A drone motor's rotor needs a shaft that runs in two ball bearings of 8 mm bore, at heights 1.5 to 7.5 mm and 12 to 17 mm above the motor's mounting face. The mount has a 16 mm hole round the shaft's lower end. The shaft carries a bell of die-cast A380 aluminium with an 8.00 mm bore from 17 to 26 mm, its wall only 1.2 mm thick up to 20 mm, and on the bell's top face it centres a propeller hub with a 9.05 mm bore; screws elsewhere take the torque. Thrust pulls the rotor upward with up to 50 N at 5,500 rpm, the bearings must not be fitted by force through their balls, and production is 18,000 a year.

Two opposite fits share one 8 mm bore size: tight in the bell, free in the bearings. The upper seat is 8.015 mm, pressed into the bell with 0.015 mm of interference. The journals below are 7.976 mm. They pass the bell freely on the way in, then slide into the bearings with retaining compound.

The bell's 1.2 mm wall limits the press: 0.04 mm on 8 mm would put about 310 MPa of hoop stress into it, and A380 yields near 160 MPa. The seat's 0.015 mm gives about 115 MPa.

A collar 9 mm across and 2 mm high stops the pressing at the bell's top face. The same collar centres the propeller, with 0.05 mm of play.

Thrust tries to draw the shaft up and out. A groove of 7.6 mm diameter, with its upper edge at 1.5 mm, takes a standard circlip right under the lower bearing, so the 50 N goes into that bearing and the compound is only a second hold.

The shaft is turned from 420 stainless steel, which hardens, and is then ground, because fits of a hundredth or two need it. The wheel cannot grind a sharp corner under the collar, and what it left there would keep the collar off the bell's face. So an undercut 1 mm wide and 0.2 mm deep is turned into the seat, right against the collar, before grinding.

The part in OpenSCAD (millimetres):

```openscad
// Motor shaft.

$fn = 96;

BOND = 0.012;                  // room a side for retaining compound
PRESS = 0.015;                 // interference of a pressed shaft, limited by the bell's thin wall
MOTOR_H = 26;
MOTOR_BEARING_698 = 1.5;
SHAFT_D = 8;
SHAFT_COLLAR = [9, 2];         // diameter and height
UNDERCUT = [1, 0.2];           // width and depth: the grinding wheel runs out there, under the collar

MOTOR_GROOVE = [7.6, MOTOR_BEARING_698 - 0.9, MOTOR_BEARING_698];    // DIN 471: diameter, from, to

END_CHAMFER = 0.4;
COLLAR_CHAMFER = 0.5;

bond_r = SHAFT_D / 2 - BOND;
press_r = (SHAFT_D + PRESS) / 2;
collar_r = SHAFT_COLLAR[0] / 2;
top = MOTOR_H + SHAFT_COLLAR[1];

MOTOR_SHAFT_PROFILE = [
    [0, -1],
    [bond_r - END_CHAMFER, -1],
    [bond_r, -1 + END_CHAMFER],
    [bond_r, 17],
    [press_r, 17.5],
    [press_r, MOTOR_H - UNDERCUT[0]],
    [press_r - UNDERCUT[1], MOTOR_H - UNDERCUT[0]],
    [press_r - UNDERCUT[1], MOTOR_H],
    [collar_r, MOTOR_H],
    [collar_r, top - COLLAR_CHAMFER],
    [collar_r - COLLAR_CHAMFER, top],
    [0, top]
];

module grooved(profile, groove) {
    rotate_extrude()
        difference() {
            polygon(profile);
            translate([groove[0] / 2, groove[1]])
                square([groove[0] / 2, groove[2] - groove[1]]);
        }
}

module motor_shaft() {
    grooved(MOTOR_SHAFT_PROFILE, MOTOR_GROOVE);
}

motor_shaft();
```
